Four battery cells, 7.8 kg together, stand in an aluminium tray that is open at its two flanks. Your piece closes one flank so that the cells can't shift sideways; count on 80 N spread along it.

Measure x from the tray's inner end and y up from the floor, in mm. The tray's two end walls, 2 thick, stand at x 0 to 2 and x 206.3 to 208.3, from y 166.5 up to 303.5. The cells reach from y 172.5 to 288.5.

A frame plate stands in the same plane below. Its top edge falls in a straight line from y 241 at x 0 to y 178 at x 154 and keeps falling after that. It is a welded part, so leave it some room. Sensing wires cross above from y 287 up.

One shape should serve both flanks of both trays. 240 a year, dry and dusty.

The tray is aluminium and both end walls are within reach, so this is a flat sheet of 5052-H32, 2 mm thick, laser cut and welded to those walls. Being flat, it can be turned over for the other flank.

Its length of 208.3 mm spans the tray over the outer faces of both walls. The lower edge runs from y 245 at the inner end to y 181 at x 155, then level. That follows the frame plate with 3 to 4 mm to spare, enough for weld distortion. The top stops at y 280, 7 mm below the wires but well above the middle of the cells.

At mid-length the sheet is about 78 mm high. As a simple beam, 80 N x 204 / 8 = 2 N m on 52 mm³ gives 39 MPa, well below yield. All corners are rounded by 2 mm, so none is sharp beside the wires.

CAD program (build123d, mm):

```python
"""Tray side. x runs from the tray's inner end outward, and y up from the floor."""

from build123d import *

CELLS = 4
CELL_T = 50
SEPARATOR = (156, 112, 0.5)
END_PAD_SQUEEZED = 1.4
CELL_PITCH = CELL_T + SEPARATOR[2]
TRAY_T = 2
TRAY_SIDE_TOP, TRAY_SIDE_EDGE = 280, (245, 181, 155)  # its lower edge falls with the frame plate's top edge: from, to, and over this length
TRAY_L = CELLS * CELL_PITCH - SEPARATOR[2] + 2 * END_PAD_SQUEEZED

length, (high, low, slope) = TRAY_L + 2 * TRAY_T, TRAY_SIDE_EDGE
with BuildPart() as side:
    with BuildSketch() as outline:
        Polygon((0, high), (slope, low), (length, low), (length, TRAY_SIDE_TOP), (0, TRAY_SIDE_TOP), align=None)
        fillet(outline.vertices(), TRAY_T)
    extrude(amount=TRAY_T)

result = side.part
```
